An ironing board's top needs an edge frame that gives it its outline and holds its cloth cover taut. The outline is 1100 mm long and 330 mm wide, with a blunt heel and a rounded nose, to suit standard covers. A 2 mm steel mesh lies on the frame, ending 3 mm inside the outline. Two lengthwise rails, 72 mm either side of the middle, butt against the inside at heel and nose. Two cross channels, 290 and 462 mm from the heel, end against the inside of the long sides. The cover wraps round the edge and 35 mm under. People lean on the top with up to 250 N; the rails take most of it. The board is lifted by one arm, so grams count. It meets steam indoors. We need 200,000 a year.

The frame has to be light, weldable all round and smooth to the cloth. I take 9.525 mm square S355 tube with a 0.5 mm wall. Its flat top gives the mesh a seat and its flat inner face gives rails and channels something to butt against, which round tube would not. The 1 mm corners are kind to the cover.

One length is bent round a former, so the outline is made of tangent arcs and straights. The tightest arc is the nose, 74 mm at the outer edge, more than seven tube depths, which suits so thin a wall. The sides run straight where the cross channels meet them. The ends meet in the middle of the heel, on a straight stretch, with a 0.2 mm root gap for the butt weld. Powder coat goes on after welding.

CAD program (CadQuery, mm):

```python
"""Rim. One tube, drawn round a former; its ends are butt-welded in the middle of the heel."""

from math import radians, sin
import cadquery as cq

top_l, top_w = 1100, 330
top_corners = [(160, 0, 97), (top_w / 2, -250, 2500), (top_w / 2, -755, 900), (90, -1036, 130)]  # x, y, radius, heel to nose
nose_r, nose_angle = 74, 42
rim, rim_wall, rim_r = 9.525, 0.5, 1  # square tube
weld_play = 0.1


def top_polygon():
    nose = (0, -top_l - nose_r / sin(radians(nose_angle)) + nose_r, nose_r)
    return [*top_corners, nose, *[(-x, y, r) for x, y, r in top_corners[::-1]]]


def outline(inset=0):
    """The rim's outer edge, or a line that far inside it, open at the weld's root gap."""
    corners = top_polygon()
    points = [cq.Vector(x, y, 0) for x, y, _ in corners]
    line = cq.Workplane("XY", origin=(0, 0, -rim / 2)).moveTo(weld_play, -inset)
    for i, (_, _, r) in enumerate(corners):
        p = points[i]
        back = (points[i - 1] - p).normalized()
        ahead = (points[(i + 1) % len(points)] - p).normalized()
        middle = (back + ahead).normalized()
        sin_half = back.cross(middle).Length
        centre = p + middle * (r / sin_half)
        tangent = r * back.dot(middle) / sin_half  # from the corner to the arc's ends
        scale = (r - inset) / r
        start = centre + (p + back * tangent - centre) * scale
        mid = centre - middle * (r - inset)
        end = centre + (p + ahead * tangent - centre) * scale
        line = line.lineTo(start.x, start.y).threePointArc((mid.x, mid.y), (end.x, end.y))
    return line.lineTo(-weld_play, -inset).wire()


def bar(inset=0):
    """The tube's outside as a solid bar, or a bar that far inside it."""
    return (
        cq.Workplane("YZ", origin=(weld_play, -rim / 2, -rim / 2))
        .rect(rim - 2 * rim_r, rim - 2 * rim_r)
        .offset2D(rim_r - inset)
        .sweep(outline(rim / 2))
    )


result = bar().cut(bar(rim_wall))
```
